- Catches the wire loop of a clamp that pulls two skis together, and stops the left ski rising past the right.
- Datum: deck z = 0, seam x = 0, loop's centre line y = 0; this part sits on the right ski, +x.
- M5 studs at (12.5, -28) and (32.5, -28). Nuts on 0.6 mm washers, seated at z = 4. Position adjustable by at least 0.7 mm each way along x.
- Loop: 2.5 mm bar along y, axis at x = 0.4, z = 8.25. It drops in from above and must stay while it draws the skis together.
- Latch base opposite: a tab 3 thick reaches x = 7 and starts at y = -19.55; a lug's face stands at x = -5.
- Loads: 300 N toward -x from the loop, 1,100 N if set too tight; 450 N upward from the left deck.
- The skis may meet with a 1 mm step.
- Some spring is wanted, for ice in the seam.
- Low mass; wet, -30 to 40 °C.
- 3,000 a year.

Because the studs lie 28 mm to one side of the loop, an arm has to carry the pull across. I use that arm as the spring. It is 3.8 mm thick and clears the latch tab by 0.2 mm. It is 7.2 mm wide at the loop and 10 mm at its root. At 1,100 N the root sees 1,100 × 19.75 / 63.3 = 343 MPa before the corner's rise. That would yield 6061-T6, so the plate is 7075-T6.

The lip is 8 mm wide and 3 mm high, and leans 30° over the bar to keep it down. A dovetail cutter makes it. The rest is milled from bar in two set-ups, then anodised.

Slots 5.1 mm wide allow 0.8 mm each way, and their flanks keep the plate from turning. The foot is 3.4 mm thick, to seat the nuts at the right height. A tab reaches 7 mm over the left ski, with a 30° ramp for the 1 mm step.

CAD program (CadQuery, mm):

```python
"""Hook plate."""

import math
import cadquery as cq

LEFT = -1
REACH = 170
HOOK_STUDS, HOOK_Y = (12.5, 32.5), -28
CLIP_W = 16.5
CORNER = 2
TAB_REACH = 7
RAMP, RAMP_ANGLE = 1, 30  # lead-ins that bring the skis level as they meet
RAMP_L = RAMP / math.tan(math.radians(RAMP_ANGLE))
SEAT_H, TAB_T, HOOK_T, WASHER_T, PLAY = 4, 3, 7, 0.6, 0.2
WIRE_D = 2.5
BAR_X = 0.4
ARM_X, ARM_END, ARM_CRANK, HOOK_HEEL_R, HOOK_STEP, HOOK_STEP_R = (-4.2, 3), 8, (-9.5, -14), 9, 5, 1
SLOT_W, ADJUST = 5.1, 0.8  # the slots set the tension, and their flanks keep the hook from turning
LIP_W = 8  # narrower than the loop, whose bar bends over the lip as a spring
LIP_TOP, LIP_LEAN = HOOK_T + 3, 30  # the lip leans over the bar, and keeps it while it draws 2 of gap shut
LIP_ROOT = BAR_X - WIRE_D / 2 * math.tan(math.radians(45 + LIP_LEAN / 2))


def ramp(way, z, up):
    """The wedge that leaves a lead-in at the end of a tab, which points along way; it slopes up or down from the face at z."""
    return (
        cq.Workplane("XZ")
        .moveTo(way * (TAB_REACH - RAMP_L), z)
        .lineTo(way * TAB_REACH, z)
        .lineTo(way * TAB_REACH, z + up * RAMP)
        .close()
        .extrude(REACH, both=True)
    )


def hook_plate():
    front, rear, end = HOOK_Y + CLIP_W / 2, HOOK_Y - CLIP_W / 2, HOOK_STUDS[1]
    plate = (
        cq.Workplane("XY")
        .moveTo(end, front)
        .lineTo(ARM_X[1], front)
        .lineTo(ARM_X[1], ARM_END)
        .lineTo(ARM_X[0], ARM_END)
        .lineTo(ARM_X[0], ARM_CRANK[0])
        .lineTo(-TAB_REACH, ARM_CRANK[1])
        .lineTo(-TAB_REACH, rear)
        .lineTo(end, rear)
        .threePointArc((end + CLIP_W / 2, HOOK_Y), (end, front))
        .close()
        .extrude(HOOK_T)
    )
    for x, y, radius in (
        (ARM_X[1], front, CORNER),
        (ARM_X[1], ARM_END, CORNER),
        (ARM_X[0], ARM_CRANK[0], 2 * CORNER),
        (-TAB_REACH, ARM_CRANK[1], 2 * CORNER),
        (-TAB_REACH, rear, HOOK_HEEL_R),
    ):
        plate = plate.edges(cq.selectors.NearestToPointSelector((x, y, HOOK_T / 2))).fillet(radius)
    return plate


over = (LIP_TOP - HOOK_T) * math.tan(math.radians(LIP_LEAN))
lip = (
    cq.Workplane("XZ")
    .moveTo(ARM_X[0], HOOK_T)
    .lineTo(LIP_ROOT, HOOK_T)
    .lineTo(LIP_ROOT + over, LIP_TOP)
    .lineTo(ARM_X[0], LIP_TOP)
    .close()
    .extrude(LIP_W / 2, both=True)
)
# the arm passes over the latch base's tab
tab_space = (
    cq.Workplane("XY", origin=(0, HOOK_Y + CLIP_W / 2, 0))
    .box(2 * CLIP_W, 2 * CLIP_W, TAB_T + PLAY, centered=(True, False, False))
)
# its foot is lower, under the washers and nuts
step = (
    cq.Workplane("XY", origin=(HOOK_STEP, 0, SEAT_H - WASHER_T))
    .box(REACH, 2 * REACH, LIP_TOP, centered=(False, True, False))
    .edges("|Y")
    .fillet(HOOK_STEP_R)
)
slots = (
    cq.Workplane("XY")
    .pushPoints([(x, HOOK_Y) for x in HOOK_STUDS])
    .slot2D(2 * ADJUST + SLOT_W, SLOT_W)
    .extrude(HOOK_T)
)

result = (
    hook_plate()
    .union(lip)
    .cut(tab_space)
    .cut(ramp(LEFT, 0, 1))
    .cut(step)
    .cut(slots)
)
```
